A robot's thumb presses a pipette's plunger with a crossbar, and at the top of its swing works the tip ejector too. This arm joins the servo to the bar. Measure x from the thumb's axis and y from the hand's middle. The servo's hub is 20.5 mm across and ends at y 23.5; four M2 screws sit on a 16 mm circle. The bar's end, with an M3 thread, is at x 61, y 18. Covers leave y 22.2 to 25.8 free out to radius 36, and y 17 to 22 beyond radius 53. The ejector is a hardened 4 mm cross pin, 19 mm ahead of the axis. It must rise from 6.5 mm below the axis to 1 mm above it while the arm turns from 84 to 106 degrees above level, and resists with 41 N. Stall torque is 4.1 N m. 150 a year.

Hub, bar and pin can all be served by one flat blank with a crank in it. I cut it from 1.5 mm stainless 420, bend it, then harden it, because the pin slides on its edge under load.

A disc of 12 mm radius sits on the hub. From it runs an arm 8 mm wide. Between x 38 and 53 it steps inward by 5.5 mm, at about 20 degrees, which takes it from the one free gap to the other.

At stall 4.1 / 0.061 = 67 N acts across the arm's tip. At the disc's edge that is 67 x 49 = 3,300 N mm on 1.5 x 8² / 6 = 16 mm³: 205 MPa in bending. The bar also twists the arm, and the hardened steel has room for both.

A lobe points away 94 degrees behind the arm, its working edge offset 5 mm from the axis. These two values make it meet the pin at 84 degrees and finish at 106. The pin touches it 18 to 20 mm out, so the lobe is 22.5 mm long.

The part in CadQuery (millimetres):

```python
"""Thumb drive arm."""

import math
import cadquery as cq

CLEARANCE = {2: 2.2, 2.5: 2.9, 3: 3.4, 4: 4.5, 5: 5.5, 6: 6.6}
HORN_CIRCLE = 16
HORN_XY = [(HORN_CIRCLE / 2 * math.cos(math.radians(a)), HORN_CIRCLE / 2 * math.sin(math.radians(a))) for a in (45, 135, 225, 315)]
THUMB_R = 61
THUMB_ARM_T, THUMB_BEND_R, THUMB_ARM_W, THUMB_CRANK, THUMB_ROOT_Y, THUMB_TIP_Y = 1.5, 2.5, 8, (38, 53), 23.5, 18
LOBE_LAG = 94
LOBE_DROP = 5
LOBE_L = 22.5
LOBE_W = 6


def tan(degrees):
    return math.tan(math.radians(degrees))


CRANK_ANGLE = math.degrees(math.atan2(THUMB_ROOT_Y - THUMB_TIP_Y, THUMB_CRANK[1] - THUMB_CRANK[0]))


def thumb_arm_plan(length=THUMB_R):
    """The arm lies along x; its lobe lifts one end of the ejector's cross pin."""
    lobe = (
        cq.Workplane("XZ")
        .polyline([(0, -LOBE_DROP), (LOBE_L, -LOBE_DROP), (LOBE_L, -LOBE_DROP - LOBE_W), (0, -LOBE_DROP - LOBE_W)])
        .close()
        .extrude(30, both=True)
        .edges("|Y and >X and >Z").fillet(1)
        .edges("|Y and >X and <Z").fillet(4)
        .rotate((0, 0, 0), (0, 1, 0), LOBE_LAG)
    )
    horn_holes = cq.Workplane("XZ").pushPoints(HORN_XY).circle(CLEARANCE[2] / 2).extrude(30, both=True)
    tip_hole = cq.Workplane("XZ").moveTo(length, 0).circle(CLEARANCE[3] / 2).extrude(30, both=True)
    beam = cq.Workplane("XZ").moveTo(length / 2, 0).slot2D(length + THUMB_ARM_W, THUMB_ARM_W).extrude(30, both=True)
    return (
        cq.Workplane("XZ")
        .circle(12)
        .extrude(30, both=True)
        .union(beam)
        .union(lobe)
        .cut(horn_holes)
        .cut(tip_hole)
    )


t, r, lean = THUMB_ARM_T, THUMB_BEND_R, THUMB_ARM_T * tan(CRANK_ANGLE / 2)
edge_on = [(-15, THUMB_ROOT_Y), (THUMB_CRANK[0], THUMB_ROOT_Y, r), (THUMB_CRANK[1], THUMB_TIP_Y, r + t), (THUMB_R + 6, THUMB_TIP_Y), (THUMB_R + 6, THUMB_TIP_Y + t),
           (THUMB_CRANK[1] + lean, THUMB_TIP_Y + t, r), (THUMB_CRANK[0] + lean, THUMB_ROOT_Y + t, r + t), (-15, THUMB_ROOT_Y + t)]

arm = cq.Workplane("XY").polyline([c[:2] for c in edge_on]).close().extrude(30, both=True)
for x, y, *radius in edge_on:
    if radius:
        arm = arm.edges("|Z").edges(cq.selectors.NearestToPointSelector((x, y, 0))).fillet(radius[0])

result = arm.intersect(thumb_arm_plan())
```
